- Carries the worm of an arm's shoulder joint and links it to the motor.
- Datum: the worm's middle; the motor is on the negative side.
- Worm: bore 8 mm, from −16 to +16 mm, held by a 2 mm cross pin at +13.5 mm.
- Two ball bearings of 8 mm bore, 5 mm wide, against the worm's ends.
- A fixed plug begins at +23 mm.
- Coupling: 8 mm bore from −120 to −128.5 mm, with a set screw at −124 mm. The motor's own shaft ends at −131 mm.
- Between bearing and coupling it runs inside a profile with a 9.5 mm passage.
- 640 rpm; torque up to 0.55 N m, the motor's limit.
- 500 a year.

Worm, bearings and coupling all have 8 mm bores and slide on from the ends, so the shaft keeps one diameter. It is sawn from aluminium bar, its ends are turned, and it is ground to 7.96 mm for a slide fit.

Aluminium is strong enough. The weakest section is at the 2 mm pin hole, where 0.55 N m gives about 7 MPa of shear. The worm's thrust goes straight into the bearings and not through the pin.

The shaft runs from −130 to +22.5 mm, which leaves 1 mm to the motor's shaft and 0.5 mm to the plug. A 10 mm flat at the motor end, 3.5 mm from the axis, gives the set screw a seat and keeps its burr below the round surface. Both ends have a 0.3 mm chamfer. In the profile's passage it has about 0.8 mm of air all round.

The part in CadQuery (millimetres):

```python
"""Shoulder shaft."""

import cadquery as cq

INNER_LINK, OUTER_LINK = 270, 130  # shoulder to elbow, elbow to pinion
TAIL = 155  # joint axis to motor face
WORM_L = 32
WORM_PIN = 2
WORM_PIN_AT = 13.5
SHAFT, SHAFT_FLAT, FLAT_L, LEAD_IN = 8, 0.5, 10, 0.3
GROUND_R = SHAFT / 2 - 0.02  # worm, bearings and coupling slide on
BEARING_W = 5
CUP_FLOOR = 2
CUP_END = WORM_L / 2 + BEARING_W + CUP_FLOOR  # the cups' backs, where the profiles end
SLEEVE_END = 40
COLLAR_L = 5
KNOB_GAP = 0.5
KNOB_BORE = 17
COUPLING_L = 25
COUPLING_AT = 10
SHAFT_IN = 10
SHAFT_TAIL = TAIL - COUPLING_AT - COUPLING_L + SHAFT_IN
KNOB_AT = SLEEVE_END + COLLAR_L + KNOB_GAP
SHAFT_NOSE = KNOB_AT + KNOB_BORE - 0.5
SHAFTS = {"Shoulder shaft": (SHAFT_TAIL, CUP_END - 0.5), "Elbow shaft": (SHAFT_TAIL + INNER_LINK, SHAFT_NOSE), "Lift shaft": (SHAFT_TAIL + OUTER_LINK, SHAFT_NOSE)}  # behind and before the worm


def shaft_flats(name):
    tail, nose = SHAFTS[name]
    return [FLAT_L / 2 - tail] + [nose - FLAT_L / 2] * (nose > KNOB_AT)


def make_shaft(name):
    """The worm's middle lies at z = 0; the coupling's flat faces -x. Only the elbow and lift shafts have a second flat, for a hand knob at their other end."""
    tail, nose = SHAFTS[name]
    shaft = (
        cq.Workplane("XY")
        .workplane(offset=-tail)
        .circle(GROUND_R)
        .extrude(tail + nose)
        .edges("%CIRCLE")
        .chamfer(LEAD_IN)
    )
    flats = (
        cq.Workplane("XY")
        .pushPoints([(SHAFT_FLAT - SHAFT / 2 - 1, 0, z) for z in shaft_flats(name)])
        .box(2, SHAFT, FLAT_L)
    )
    pin_hole = (
        cq.Workplane("YZ")
        .center(0, WORM_PIN_AT)
        .circle(WORM_PIN / 2)
        .extrude(SHAFT, both=True)
    )
    return shaft.cut(flats).cut(pin_hole)


result = make_shaft("Shoulder shaft")
```
